A small skid-steered rover, up to 40 kg loaded, needs a tyre for its motor wheels. It runs on floors, yards and grass, and drags sideways whenever the rover turns.

Sizes are from the wheel's axis and mid-plane.
- Rim: 128 mm across and 36 mm wide. Its outer end tapers to 122.4 mm over the last 5 mm, and the tyre goes on from there.
- A flange 132 mm across and 3 mm thick is screwed on each end of the rim; the inner one is there before the tyre goes on.
- Outside diameter 168 mm; width up to 50 mm.
- Load: 98 N normally, 392 N when one wheel lands alone.
- Drive torque: 10 N m peak, without slipping on the rim.
- No punctures, no air to check.
- 800 a year.

No air means solid rubber, and natural rubber stands the scrubbing. I compression-mould it: the two halves form sidewalls, bore and pockets, and four radial slides form the tread.

The bore is moulded at 122 mm, 3 mm a side under the rim. That stretch of about 5 % should grip with some 26 N m, which a test must confirm. The bore has a lead-in to start it on the taper. Both ends open to 132.2 mm, and to some 138 mm on the rim, so the flanges sit inside the 44 mm width, 1 mm below the sidewalls, and trap the tyre.

A solid ring this thick is stiff, so 45 pockets, 6.5 × 6.4 mm, run right through between rim and tread. They let it give, and save about 80 cm³ of rubber. The tread is crowned by 3.3 mm toward its edges, so on a hard floor mainly the middle scrubs in a turn. Wavy grooves 1.3 mm deep break up its surface.

The tread is moulded at 163.5 mm, not 168. Rubber keeps its volume, so stretching the bore from 122 to 128 mm pushes the tread out as well: √(163.5² + 128² − 122²) = 168 mm. Moulded at 168 mm, it would come to 172 mm on the rim, 4 mm too much. The smaller tread leaves nearly 7 mm of rubber over the pockets in the middle instead of 9, and some 26 N m of grip instead of 30. At the edges 3.4 mm are left, so the shoulders are rounded by only 3 mm: at 4.5 mm the rounding would run into the pockets.

CAD program (build123d, mm):

```python
"""Tyre."""

from functools import cache
from math import atan2, dist, radians, sqrt, tan
from build123d import *

TYRE_R, TYRE_W = 84, 44
CROWN_R, SHOULDER_R = 75, 3  # the shoulders leave 1 mm of flat sidewall outside the pockets
TREAD_REPEATS, GROOVE_W, GROOVE_DEPTH = 16, 1.3, 1.3
TREAD_WAVES = [(4, 11, 5.5, 10.5), (10.5, 17, 6.5, 10)]  # across at the neck and at the bulb; along, where the slant starts and ends
SIPE_L, SIPE_IN, SIPE_OUT = 8, 4, 16.5
POCKETS, POCKET_IN, POCKET_OUT, POCKET_W = 45, 68.5, 75, 6.4
RIM_R, RIM_W = 64, 36
TYRE_STRETCH = 3  # the moulded bore is so much smaller than the rim, a side: it grips with 26 N m
TYRE_LEAD_IN = 1.2
COVER_R = 66
SIGNS = (-1, 1)
RIM_HALF = RIM_W / 2
TREAD_R = sqrt(TYRE_R ** 2 - RIM_R ** 2 + (RIM_R - TYRE_STRETCH) ** 2)  # as moulded: on the rim it swells to TYRE_R


def bevelled(points):
    """Corners (x, y, -c) become two corners with a chamfer c between them; (x, y, r) keeps its radius."""
    out = []
    for before, here, after in zip(points[-1:] + points[:-1], points, points[1:] + points[:1]):
        if len(here) > 2 and here[2] < 0:
            for other in (before, after):
                share = -here[2] / dist(here[:2], other[:2])
                out.append(tuple(a + (b - a) * share for a, b in zip(here[:2], other[:2])))
        else:
            out.append(here)
    return out


def shape(points):
    """A face from its corners."""
    points = bevelled(list(points))
    face = Face(Wire.make_polygon([p[:2] for p in points]))
    for radius in sorted({p[2] for p in points if len(p) > 2}):
        spots = [p[:2] for p in points if p[2:] == (radius,)]
        face = face.fillet_2d(radius, [v for v in face.vertices() if any(dist(s, (v.X, v.Y)) < 1e-6 for s in spots)])
    return face if face.normal_at().Z > 0 else -face


def mirrored_y(half):
    return half + [(p[0], -p[1], *p[2:]) for p in reversed(half) if p[1]]


def tread_section(sunk=0):
    """Corners of the crowned tread from one sidewall to the other."""
    edge = TREAD_R - CROWN_R + sqrt((CROWN_R - sunk) ** 2 - (TYRE_W / 2) ** 2)
    return (edge, -TYRE_W / 2), (TREAD_R - sunk, 0), (edge, TYRE_W / 2)


@cache
def make_tyre():
    """Solid rubber tyre with wavy grooves and a ring of pockets through its sidewalls."""
    # Bore and tread are both drawn as moulded; stretching the bore over the rim swells the tread by over 4 mm across
    sector, half = 360 / TREAD_REPEATS, TREAD_R * tan(radians(180 / TREAD_REPEATS)) + 1
    low, crown, high = tread_section()
    seat = [(COVER_R + 0.1, TYRE_W / 2), (COVER_R + 0.1, RIM_HALF),
            (RIM_R - TYRE_STRETCH + TYRE_LEAD_IN, RIM_HALF), (RIM_R - TYRE_STRETCH, RIM_HALF - TYRE_LEAD_IN)]
    start = Plane.XZ.rotated((0, 0, -sector / 2))
    with BuildPart() as grooves:
        with BuildSketch(Plane.YZ.offset(POCKET_OUT)):
            for side in SIGNS:
                for neck, bulb, begin, end in TREAD_WAVES:
                    run = [(-half, bulb), (-end, bulb), (-begin, neck), (begin, neck), (end, bulb), (half, bulb)]
                    shift = GROOVE_W / 2 * tan(atan2(bulb - neck, end - begin) / 2)
                    walls = [[(t - way * shift * (1 if t > 0 else -1), side * (z + way * GROOVE_W / 2)) for t, z in run] for way in SIGNS]
                    add(shape(walls[0] + walls[1][::-1]))
                with Locations((0, side * SIPE_OUT)):
                    Rectangle(SIPE_L, GROOVE_W)
                with Locations((half - 1, side * SIPE_IN), (1 - half, side * SIPE_IN)):
                    Rectangle(SIPE_L, GROOVE_W)
        extrude(amount=TREAD_R - POCKET_OUT + 1)
        with BuildSketch(Plane.XZ.rotated((0, 0, -sector))):
            with BuildLine():
                floor = ThreePointArc(*tread_section(GROOVE_DEPTH))
                Polyline(floor @ 1, (0, TYRE_W / 2), (0, -TYRE_W / 2), floor @ 0)
            make_face()
        revolve(axis=Axis.Z, revolution_arc=2 * sector, mode=Mode.SUBTRACT)
    with BuildPart() as repeat:
        with BuildSketch(start) as section:
            with BuildLine():
                ThreePointArc(low, crown, high)
                Polyline(high, *mirrored_y(seat), low)
            make_face()
            fillet(section.vertices().sort_by(Axis.X)[-2:], SHOULDER_R)
        revolve(axis=Axis.Z, revolution_arc=sector)
        add(grooves.part, mode=Mode.SUBTRACT)
    with BuildPart() as tyre:
        with PolarLocations(0, TREAD_REPEATS):
            add(repeat.part)
        with BuildSketch():
            with PolarLocations((POCKET_IN + POCKET_OUT) / 2, POCKETS, start_angle=2):
                Rectangle(POCKET_OUT - POCKET_IN, POCKET_W)
        extrude(amount=TYRE_W, both=True, mode=Mode.SUBTRACT)
    return tyre.part


result = make_tyre()
```
